Each small receiving antenna needs a cover that keeps rain and fingers off it and holds its socket upright. A robot has four, so 8 a year.

Datum: the antenna's centre on the flat panel it is glued to, z up. The foil antenna measures 40 × 30. Two of the four covers stand turned by a quarter while the antennas don't, so it must fit inside either way round. A thin stem rises from the centre to a shoulder 8 in diameter, whose top is at z = 37.6. A 6.35 threaded socket goes on up to z = 48, with a nut 9 across flats. The cable's pull comes on that nut.

In the tightest place a wall stands 27 from the centre on one side, and screw pads 44 away in the crosswise direction. The radar's signal passes through the cover. It stands in sun and rain, and condensation must get out.

Sun, rain and radar together call for a weatherproof plastic, so the hood is printed in ASA. Its walls are 2.4 mm measured level, which leaves 1.9 to 2.2 mm square to their slopes.

The foot is 76 × 46 mm. Inside, the narrow way is 41.2 mm, which just admits the antenna's 40 mm side, so one hood serves both directions. It stands 4 mm from the nearest wall.

From the foot the walls slope in to a small crown at 40 mm. Their lean is under 40° from upright, so they print without help; only the little ceiling under the crown needs support. The crown is 2.4 mm thick and is clamped between the socket's shoulder and its nut, so the cable pulls on the hood and not on the foil. It is 12 mm wide, enough for the nut.

Notches 6 × 1.5 mm in both long sides let water out at the panel.

The part in build123d (millimetres):

```python
"""Receiver hood."""

from build123d import *

CLEAR = {3: 3.4, 4: 4.5, 5: 5.5, 6: 6.6, 8: 8.5, 16: 17}  # clearance holes by thread
SMALL_HOOD = (76, 46, 40)
HOOD_WALL, HOOD_DRAIN = 2.4, (6, 1.5)
CUT = Mode.SUBTRACT
ORIGIN = [(0, 0)]


def block(x0, x1, y0, y1, z0, z1, mode=Mode.ADD):
    with Locations((min(x0, x1), min(y0, y1), min(z0, z1))):
        Box(abs(x1 - x0), abs(y1 - y0), abs(z1 - z0), align=Align.MIN, mode=mode)


def boss(d, z0, z1, at=ORIGIN, plane=Plane.XY, mode=Mode.ADD):
    with Locations(*[plane.location * Pos(u, v, (z0 + z1) / 2) for u, v in at]):
        Cylinder(d / 2, abs(z1 - z0), mode=mode)


def holes(d, z0, z1, at=ORIGIN, plane=Plane.XY):
    boss(d, z0, z1, at, plane, CUT)


def oblong(length, width, r=0, at=(0, 0), turn=0):
    with BuildSketch() as sketch, Locations(at):
        RectangleRounded(length, width, r, rotation=turn) if r else Rectangle(length, width, rotation=turn)
    return sketch.sketch


def pad(sketch, z0, z1, plane=Plane.XY, mode=Mode.ADD):
    extrude(plane.offset(z0).location * sketch, z1 - z0, dir=plane.z_dir, mode=mode)


def make_hood(length, width, height):
    with BuildPart() as p:
        for wall, mode in ((0, Mode.ADD), (HOOD_WALL, CUT)):
            foot = oblong(length - 2 * wall, width - 2 * wall, 10 - wall)
            crown = oblong(length / 4 - 2 * wall, 12 - 2 * wall, 4 - wall)
            loft([foot, Pos(0, 0, 2) * foot, Pos(0, 0, height) * crown], ruled=True, mode=mode)
        pad(oblong(length / 4 - 1, 11, 3.5), height - HOOD_WALL, height)
        holes(CLEAR[6], height - HOOD_WALL, height)
        block(-HOOD_DRAIN[0] / 2, HOOD_DRAIN[0] / 2, -width, width, 0, HOOD_DRAIN[1], CUT)
    return p.part


result = make_hood(*SMALL_HOOD)
```
